This is the inner body of a drone's propeller blade; the rest of the blade is formed hot around it and has to fuse with it. Measured from the blade's pivot, the finished blade has a root 40 mm wide and 16 mm thick that reaches 26 mm out, then sections 13.5 mm thick and 36 mm in chord at 14 mm, 8.2 and 81 at 140, 7.2 and 70 at 250, and 6 and 52 at 330, pitched up to 13° for anticlockwise rotation. A steel bush, 16 mm in diameter and height with a 15 mm waist 2 mm high at its middle, stands at the pivot and passes on a pull of 7.2 kN. The core must stay centred while the outside is formed, and no layer should be thick enough to freeze with voids; 1,200 a year are needed.

The thickest place decides the core. It splits the 16 mm root into layers of 5.2, 5.6 and 5.2 mm, so each shot freezes through without a deep hot middle. Core and outside are the same PA6-GF30, so that they can fuse; for that the core must go into the second mould still warm from the first, as the melt bonds only weakly to cold nylon.

The core is injection moulded around the steel bush. Its plate fills the bush's waist and locks the bush in place. Around the pivot it stays 2.5 mm inside the finished outline, which leaves room for the second shot.

Outward it follows the blade's pitch and thins from 5.2 mm at 14 mm span to 1.8 mm at 330, where it ends. Beyond that the blade is under 6 mm thick and needs no core.

Twelve round pips, 3 mm across, stand every 25 mm from 50 to 325 mm. They reach the blade's surface above and below, and so hold the thin core in the middle of the second mould. Two alone, at 185 and 250 mm, would leave it free between the root and 185 mm, and over the last 80 mm. With the warm nylon's stiffness at 3,000 MPa, a difference of only 0.01 MPa between the core's two faces would bend either stretch by over 3 mm, more than the layer beside it, and the melt comes in at tens of MPa. At 0.1 MPa even the 65 mm between those two could bend by up to 5 mm; with a pip every 25 mm, 0.1 MPa bends no stretch by more than 0.5 mm. The pips stand by turns behind and before the core's middle, a fifth of its width away. In a single row they would let it roll: 0.01 MPa on one half of its width would move its edges at 185 mm by over 1 mm. How far the pressures on the two faces really differ is still open, so the first blades must be sawn across between the pips to see that the core lies in the middle.

The model, in FreeCAD:

```python
"""Anticlockwise core. The blade is moulded in two shots of one nylon, so that its thick sections freeze without voids"""

import FreeCAD as App
import Part
from FreeCAD import Vector
from math import cos, radians, sqrt, tan

ROOT_R = 20
ROOT_T = 16
ROOT_L = 26
ROOT_BUSH_D = 16
BLADE_ROWS = [(14, 36, 0, 13.5, 0, 0.5), (50, 41, 5, 10.5, 0, 0.8), (90, 58, 11, 9, 0, 1.4), (140, 81, 13, 8.2, -1, 2), (185, 85, 13, 7.8, -2.5, 2), (250, 70, 11, 7.2, -5, 2),
              (330, 52, 9, 6, -8, 2), (420, 42, 8, 4.6, -10, 2), (490, 34, 7, 3.3, -11, 2), (535, 24, 6, 2.2, -11, 2)]
CORE_ROWS = [(0.06, 0.94, 5.2), (0.06, 0.88, 4.8), (0.05, 0.68, 4), (0.04, 0.52, 3.6), (0.04, 0.5, 3.2), (0.05, 0.46, 2.8), (0.08, 0.38, 1.8)]
CORE_T = 5.6
CORE_INSET = 2.5
PIP_D = 3
PIP_SPANS = range(50, 326, 25)
PIP_SHARES = (0.7, 0.3)  # of the core's width from its leading edge, by turns, so that it can't roll on the pips
Z = Vector(0, 0, 1)

BUSH_WAIST = (ROOT_BUSH_D - 1, 2)


def spline(points, **options):
    curve = Part.BSplineCurve()
    curve.interpolate(Points=points, **options)
    return curve.toShape()


def line(start, end):
    return Part.LineSegment(start, end).toShape()


def camber(row, hand, u):
    """A point of the mean line, u = 0 at the leading and 1 at the trailing edge."""
    span, chord, pitch, _, rise, _ = row
    y = chord * cos(radians(pitch)) * (0.5 - u)
    return Vector(span, hand * y, y * tan(radians(pitch)) + 0.009 * pitch * chord * u * (1 - u) + rise)


def aerofoil(row, hand):
    thickness, thinning = row[3], row[5]
    thickest = 1 / (1 + 2 * thinning)

    def skin(u, up):
        half = thickness / 2 * sqrt(u / thickest) * ((1 - u) / (1 - thickest)) ** thinning + 0.45 * u
        return camber(row, hand, u) + Z * (up * half)

    stations = (1, 0.91, 0.77, 0.59, 0.4, 0.22, 0.1, 0.025)
    points = [*(skin(u, 1) for u in stations), skin(0, 0), *(skin(u, -1) for u in stations[::-1])]
    return Part.Wire([spline(points, Parameters=[float(i) for i in range(len(points))]), line(points[-1], points[0])])


def bush_outside():
    waist, wide = BUSH_WAIST
    end = (ROOT_T - wide) / 2
    return [
        Part.makeCylinder(waist / 2, ROOT_T, Vector(0, 0, -ROOT_T / 2)),
        Part.makeCylinder(ROOT_BUSH_D / 2, end, Vector(0, 0, -ROOT_T / 2)),
        Part.makeCylinder(ROOT_BUSH_D / 2, end, Vector(0, 0, wide / 2)),
    ]


def root_outline(inset=0, draft=0, z=0):
    r, end, corner = ROOT_R - inset - draft, ROOT_L - inset - draft, 4 - draft
    flat = 0.2 - r  # a flat for the gate
    half = sqrt(r ** 2 - flat ** 2)
    a = r * sqrt(0.5)
    m = corner * (1 - sqrt(0.5))

    def arc(*points):
        return Part.Arc(*(Vector(x, y, z) for x, y in points)).toShape()

    def side(*points):
        return line(*(Vector(x, y, z) for x, y in points))

    return Part.Wire([
        arc((flat, -half), (-a, -a), (0, -r)),
        side((0, -r), (end - corner, -r)),
        arc((end - corner, -r), (end - m, m - r), (end, corner - r)),
        side((end, corner - r), (end, r - corner)),
        arc((end, r - corner), (end - m, r - m), (end - corner, r)),
        side((end - corner, r), (0, r)),
        arc((0, r), (-a, a), (flat, half)),
        side((flat, half), (flat, -half)),
    ])


def make_root(inset, thickness):
    """Widest at mid height, with 1 degree of draft each way."""
    half = thickness / 2
    draft = half * tan(radians(1))
    return Part.makeLoft([root_outline(inset, draft, -half), root_outline(inset), root_outline(inset, draft, half)], True, True)


def blade_outside(hand):
    """Along +x from its pivot; hand 1 turns anticlockwise as seen from above. The solid root bears twice the 7.2 kN of full speed, and the sections
    stay stable in twist to 5,600 rpm."""
    blade = Part.makeLoft([aerofoil(row, hand) for row in BLADE_ROWS], True, False, False, 8)
    return blade.fuse(make_root(0, ROOT_T))


def core_edges(n, hand=1):
    return [camber(BLADE_ROWS[n], hand, u) for u in CORE_ROWS[n][:2]]


def core_section(n):
    (front, back), thickness = core_edges(n), CORE_ROWS[n][2]
    points = [front + (back - front) * u + Z * (up * (0.3 + (thickness - 0.6) * sqrt(u * (1 - u)))) for up in (1, -1) for u in (0, 0.15, 0.5, 0.85, 1)[::up]]
    upper, lower = points[:5], points[5:]
    return Part.Wire([spline(upper), line(upper[-1], lower[0]), spline(lower), line(lower[-1], upper[0])])


def core_point(span, share):
    """A point inside the core, at this share of its width."""
    n = max(n for n in range(len(CORE_ROWS) - 1) if BLADE_ROWS[n][0] <= span)
    inner, outer = (front + (back - front) * share for front, back in (core_edges(n), core_edges(n + 1)))
    return inner + (outer - inner) * ((span - inner.x) / (outer.x - inner.x))


def make_pip(blade, span, share):
    """Centres the core in the blade's mould, and ends at the blade's surface."""
    at = core_point(span, share)
    pip = blade
    for long, wide in ((2 * PIP_D, 200), (200, 2 * PIP_D)):  # a small piece of the blade, as so small a round gets lost on its whole skin
        pip = pip.common(Part.makeBox(long, wide, 100, at - Vector(long / 2, wide / 2, 50)))
    lower = Part.makeCone(PIP_D / 2 - 0.4, PIP_D / 2, 8, at - Z * 8)
    upper = Part.makeCone(PIP_D / 2, PIP_D / 2 - 0.4, 8, at)
    return pip.common(lower.fuse(upper))


def core_body():
    """Without its pips."""
    core = Part.makeLoft([core_section(n) for n in range(len(CORE_ROWS))], True, True)
    return core.fuse(make_root(CORE_INSET, CORE_T))


blade = blade_outside(1)
core = core_body().common(blade)
for n, span in enumerate(PIP_SPANS):
    core = core.fuse(make_pip(blade, span, PIP_SHARES[n % 2]))
for cylinder in bush_outside():
    core = core.cut(cylinder)

result = core.removeSplitter()
Part.show(result)
```
